The lift of a small stacker crane needs a solid end stop at the bottom and at the top of its mast. One design should serve both places.

The stop sits on the mast's flat face, which is aluminium, 10 mm thick and reachable only from the front. It carries a rubber buffer 30 mm in diameter and 25 mm long, with an M8 stud 15 mm long, pointing along the mast toward the lift. The buffer meets the edge of a plate that runs 28.5 to 48.5 mm out from the mast's face. A fixed cover, which is put on after the stops, lies 53 mm out, and nothing may touch it.

Behind the buffer's seat, 33 mm along the mast is free before a belt guard. If the control fails, the drive and the lift's own weight can press on the buffer with 3750 N. The air is clean and dry. Sixty a year.

A plain block does this job. I saw it from 6061-T6 bar, mill and drill the holes, tumble it and anodise it. It is 50 mm deep, 50 mm wide and 30 mm high along the mast, so it clears the cover by 3 mm.

The buffer's axis is 35 mm out from the mast. Further out would suit the plate's middle better, but the 30 mm buffer would then crowd the cover.

The M8 thread for the buffer goes right through the 30 mm height. The buffer can be screwed in from either side, and the same block works at top and bottom.

Two M8 screws, 28 mm apart, hold the block. Their heads are sunk 10 mm, because the cover leaves no room for them. Fifty-millimetre screws then reach through the mast's full 10 mm wall. The load comes in at the plate's middle, 38.5 mm out, and makes 3750 × 38.5 = 144 N·m. With the screws 15 mm from the block's edge, each one pulls about 4.8 kN, which an M8 screw carries easily.

The model, in build123d:

```python
"""Lift stop. The mast's face is at x = 400, and the stop stands out from it toward -x; z runs along the mast, from the stop's middle."""

from build123d import *

X = Vector(1, 0, 0)
Z = Vector(0, 0, 1)
CUT = Mode.SUBTRACT
ON_BASE = (Align.CENTER, Align.CENTER, Align.MIN)
CLEAR = {3: 3.4, 4: 4.5, 5: 5.5, 6: 6.6, 8: 9, 10: 11}
COUNTERBORE = {5: (10, 6), 6: (11, 7), 8: (15, 10)}  # for ISO 4762 heads: diameter and depth


def both(*places):
    return sorted({side * place for place in places for side in (-1, 1)})


def size(span):
    return span[1] - span[0]


def middle(span):
    return (span[0] + span[1]) / 2


def about(width, centre=0):
    return centre - width / 2, centre + width / 2


def grid(xs, ys, zs):
    return [(x, y, z) for x in xs for y in ys for z in zs]


MAST_X = (400, 520)
LIFT_STOP_SCREWS = both(14)
LIFT_STOP_SIDE = 50
LIFT_STOP_T = 30
LIFT_BUFFER_X = 365


def block(xs, ys, zs, mode=Mode.ADD):
    with Locations((middle(xs), middle(ys), middle(zs))):
        Box(abs(size(xs)), abs(size(ys)), abs(size(zs)), mode=mode)


def boss(diameter, places, along, length, mode=Mode.ADD):
    with Locations(*(Plane(place, z_dir=along) for place in places)):
        Cylinder(diameter / 2, length, align=ON_BASE, mode=mode)


def drill(diameter, places, along, depth):
    boss(diameter, places, along, depth, CUT)


def counterbore(thread, places, along, depth):
    """A clearance hole that sinks an ISO 4762 head."""
    diameter, seat = COUNTERBORE[thread]
    drill(CLEAR[thread], places, along, depth)
    drill(diameter, places, along, seat)


with BuildPart() as piece:
    block((MAST_X[0] - LIFT_STOP_SIDE, MAST_X[0]), about(LIFT_STOP_SIDE), about(LIFT_STOP_T))
    counterbore(8, grid([MAST_X[0] - LIFT_STOP_SIDE], LIFT_STOP_SCREWS, [0]), X, LIFT_STOP_SIDE)
    drill(8, [(LIFT_BUFFER_X, 0, -LIFT_STOP_T / 2)], Z, LIFT_STOP_T)

result = piece.part
```
